The laser of a robot vacuum spins at 330 rpm on this rotor. 100,000 a year.

Heights are above the lower face of its bearing, on the turning axis.
- Bearing: 20 x 32 x 7 mm. The rotor turns with the outer ring. A fixed plate lies 1 mm below it.
- Drive belt: round, 1.5 mm thick, 58 mm across its centre line, at a height of 3.3 mm.
- Laser unit: 33 x 22 mm, from 5.5 mm ahead of the axis to 16.5 mm behind. Its beam is 10.2 mm above its foot and must lie at 19.5 mm.
- Hood: 56.8 mm inside, its lower rim at 4.2 mm. Two 2.2 mm screws hold it, 18 mm either side and 12 mm ahead of the axis, on seats at 25.4 mm.
- Power coil, turning half: 9.4 mm across and 7 mm high, on the axis, top at 7.3 mm. Its lead goes up to the laser unit. The fixed half, 14.9 mm across, surrounds it up to 6 mm.
- Opening round the head: 69 mm.
- Glue holds the bearing's outer ring, the laser unit and the coil's turning half to the rotor.

The beam's height puts the laser unit's foot at 9.3 mm, and that is the top of the rotor. A 2 mm plate there carries the unit above and the coil below, with a 5 mm hole for the lead.

PC-ABS moulds accurately and holds screws. The loads are small, so walls of about 2 mm are enough.

Two rings hang from the plate. The inner one takes the bearing in a 32.1 mm seat, up to a shoulder at 7 mm. Only its last 2.9 mm are straight, so the part still leaves the mould.

The outer ring is 56.5 mm across, and the belt runs on it. Below the belt a flange of 61.3 mm keeps it from slipping down. Above, the hood's rim closes the groove. The rotor therefore has no undercut, and a plain two-plate mould can part at the flange.

A frame 3 mm high locates the laser unit. Its opening is 33.3 x 22.3 mm at the top, and the draft makes it 0.1 mm narrower at the foot, which leaves 0.1 mm a side there. An opening of 33 x 22 mm at the top would have no play and be 0.1 mm too narrow at the foot, so the unit would jam before it is down and its beam would lie too high. Two posts 5.4 mm across rise to 25.4 mm for the hood's screws.

The part in CadQuery (millimetres):

```python
"""Lidar rotor. Heights here are above the floor on which the robot stands: the bearing's lower face lies at 67. The front is -y."""

import math
import cadquery as cq

DRAFT, SLIGHT, LAND = 1, 0.6, 2.9  # the usual and the least draft, and the depth of a seat that has none
WALL = 3
THIN = 2
SMALL_PILOT = 1.75
LIDAR_BELT_Z = 70.3
LIDAR_PULLEYS = (11, 58)
CORD_D = 1.5
LIDAR_BEARING_Z = 67
ROTOR_TOP = 76.3
HEAD_TOP = 96
HEAD_SCREWS = [(-18, -12), (18, -12)]


def revolved(*profile):
    """A profile of (radius, height) turned about the upright axis."""
    return cq.Workplane("XZ").polyline(profile).close().revolve(360, (0, 0), (0, 1))


def pilot(d, mouth, floor):
    """A drafted hole with a lead-in chamfer."""
    end = d / 2 - (mouth - floor) * math.tan(math.radians(SLIGHT))
    return revolved((0, mouth), (d / 2 + 0.35, mouth), (d / 2, mouth - 0.35), (end, floor), (0, floor))


r, z, under = (LIDAR_PULLEYS[1] - CORD_D) / 2, LIDAR_BELT_Z, ROTOR_TOP - THIN
shoulder, low = LIDAR_BEARING_Z + 7, LIDAR_BEARING_Z + 0.3

rotor = revolved(
    (0, ROTOR_TOP), (r - 0.1, ROTOR_TOP), (r, z - 0.5), (r + 2.4, z - 1.9), (r + 2.4, low), (r - 1.8, low),
    (r - 1.9, under), (18, under), (17.9, low), (16.4, low), (16.13, low + 0.4),
    (16.04, shoulder - LAND), (16.04, shoulder), (14.8, shoulder), (14.7, under), (0, under),
)

bosses = (
    cq.Workplane("XY", origin=(0, 0, ROTOR_TOP))
    .pushPoints(HEAD_SCREWS)
    .circle(5.4 / 2)
    .extrude(HEAD_TOP - 3.6 - ROTOR_TOP, taper=DRAFT)
)
rotor = rotor.union(bosses)
screw_hole = pilot(SMALL_PILOT, HEAD_TOP - 3.6, HEAD_TOP - 10)
for x, y in HEAD_SCREWS:
    rotor = rotor.cut(screw_hole.translate((x, y, 0)))

frame = cq.Workplane("XY", origin=(0, 5.5, ROTOR_TOP)).rect(36, 25).extrude(WALL).edges("|Z").fillet(2)
pocket = (
    cq.Workplane("XY", origin=(0, 5.5, ROTOR_TOP + WALL))
    .rect(33.3, 22.3)
    .extrude(-WALL, taper=DRAFT)  # leaves the laser unit 0.1 a side at its foot
)
rotor = rotor.union(frame).cut(pocket)
rotor = rotor.cut(cq.Workplane("XY", origin=(0, 0, under)).circle(5 / 2).extrude(THIN))

result = rotor
```
